A camera or cargo box of up to 10.8 kg hangs under a drone from this part, by four M4 screws on a 50 mm square about its centre. The part itself hangs in four rubber bushes at (±59.3, ±62.75) mm from that centre; each bush is 18 mm across and has an 11 mm neck that sits in the part. The steady load is 106 N, and a hard level landing multiplies it by 7.3. It works outdoors, in rain, and every gram counts against flight time. We need 100 a year.

The load goes from four inner screws to four outer bushes, so the plate is an X: a centre disc of 35 mm radius and four arms 26 mm wide. Each arm leaves 4 mm of seat round its 18 mm bush. Fillets of 10 mm ease the inner corners, and a 32 mm hole lightens the middle. The bending does not fade between the payload screws: unless the payload's own base is stiff enough to share it, the 38 mm of plate left beside the hole carries about 50 MPa under the steady load and 370 in the hard landing. That is little less than the arms carry, so the hole should grow no larger.

The arms bend over 51 mm between payload screw and bush. The weakest section runs through the screw hole: about 22.6 mm of width, 2.5 mm thick. A quarter of 106 N gives 57 MPa there, and the landing about 420. That calls for 7075-T6, which yields at 503; 6061-T6, at 276, would bend. The margin is modest, so the landing needs a test.

The plate is flat, so it is cut from sheet without tooling. Tumbling takes off the sharp edges that would cut the rubber, and anodising protects it from rain.

The part in OpenSCAD (millimetres):

```openscad
// Payload plate.

$fn = 96;

function turned(x, y, degrees) =
    [x * cos(degrees) - y * sin(degrees), x * sin(degrees) + y * cos(degrees)];

M4_HOLE = 4.5;
ROOT_INNER = 84;
ROOT_Y = 20;
DAMPER = turned(ROOT_INNER, -ROOT_Y, 60);
DAMPER_X = DAMPER[0];
DAMPER_Y = DAMPER[1];
DAMPERS = [for (k = [-1, 1], i = [-1, 1]) [i * DAMPER_X, k * DAMPER_Y]];
DAMPER_D = 18;
DAMPER_NECK = 11;
PAYLOAD_T = 2.5;
PAYLOAD_PITCH = 50;  // payload face: four M4 on a 50 square

module outline() {
    // round the inner corners between the arms and the hub
    offset(r = -10) offset(delta = 10) {
        for (way = [-1, 1])
            hull()
                for (end = [-1, 1])
                    translate([end * way * DAMPER_X, end * DAMPER_Y])
                        circle(d = DAMPER_D + 8);
        circle(r = PAYLOAD_PITCH * 0.7);
    }
}

module plate() {
    linear_extrude(height = PAYLOAD_T)
        difference() {
            outline();
            circle(r = 16);
            for (p = DAMPERS)
                translate(p) circle(d = DAMPER_NECK);
            for (x = [-1, 1], y = [-1, 1])
                translate([x, y] * PAYLOAD_PITCH / 2) circle(d = M4_HOLE);
        }
}

plate();
```
